A spray gun needs a cross bolt that the thumb pushes 6 mm from either side to block or free the trigger, and that stays where it is left. From the gun's mid-plane, its 6.2 mm bores start at 9.1 mm in the right shell and 14.6 mm in the left, the outsides are at 17.5 mm, and a dry 4.5 x 1 O-ring rubbing in the right bore, which is full size from 10.2 to 17.5 mm, gives the friction. The trigger is 10 mm wide and centred; its face is 8.1 mm from the bolt's axis at rest and 3.5 mm when pulled, and when blocked it presses with 150 N; the gun is used wet, and 60,000 bolts are needed a year.

The bolt has to be slim beside a free trigger and thick beside a blocked one. Its shaft is 6 mm across, so a pulled trigger passes with 0.5 mm to spare. A 15.4 mm disc waits beside the trigger and moves in front of it when the bolt is pushed to the left. The trigger then stops after 0.4 mm. The disc's leading edge is conical, so it doesn't catch on the trigger's side.

The same disc stops against the right shell, and a 9 mm collar stops against the left. Between them they set the 6 mm travel. The bolt is 45 mm long and always stands out 8 mm on the side to be pushed.

The O-ring's groove is 4.6 mm in diameter, placed so that the ring stays in the full bore at both ends.

Moulded PA6-GF30 is strong enough: 150 N between the bores bends the 6 mm shaft to about 40 MPa. The mould parts along the axis. Its line crosses the groove, which is harmless because the ring seals nothing.

CAD program (CadQuery, mm):

```python
"""Trigger lock, from its left end at z = 0 to its right end. With the trigger free, the gun's mid-plane is at z = 19.5."""

import cadquery as cq

LOCK_D = 6
# (diameter, length, end diameter) of each turned step
LOCK_BOLT = [
    (LOCK_D, 11, LOCK_D),
    (9, 2.5, 9),
    (LOCK_D, 12.6, LOCK_D),
    (13, 0.8, 15.4),
    (15.4, 1.6, 15.4),
    (LOCK_D, 7, LOCK_D),
    (4.6, 1.3, 4.6),
    (LOCK_D, 8.2, LOCK_D),
]


def outline(steps):
    """The (radius, z) profile of turned steps, closed along the axis."""
    points, z = [(0, 0)], 0
    for d, length, to in steps:
        if (d / 2, z) != points[-1]:
            points.append((d / 2, z))
        z += length
        points.append((to / 2, z))
    return points + [(0, z)]


result = (
    cq.Workplane("XZ")
    .polyline(outline(LOCK_BOLT))
    .close()
    .revolve(360, (0, 0), (0, 1))
    .faces("<Z or >Z")
    .edges()
    .chamfer(0.3)
)
```
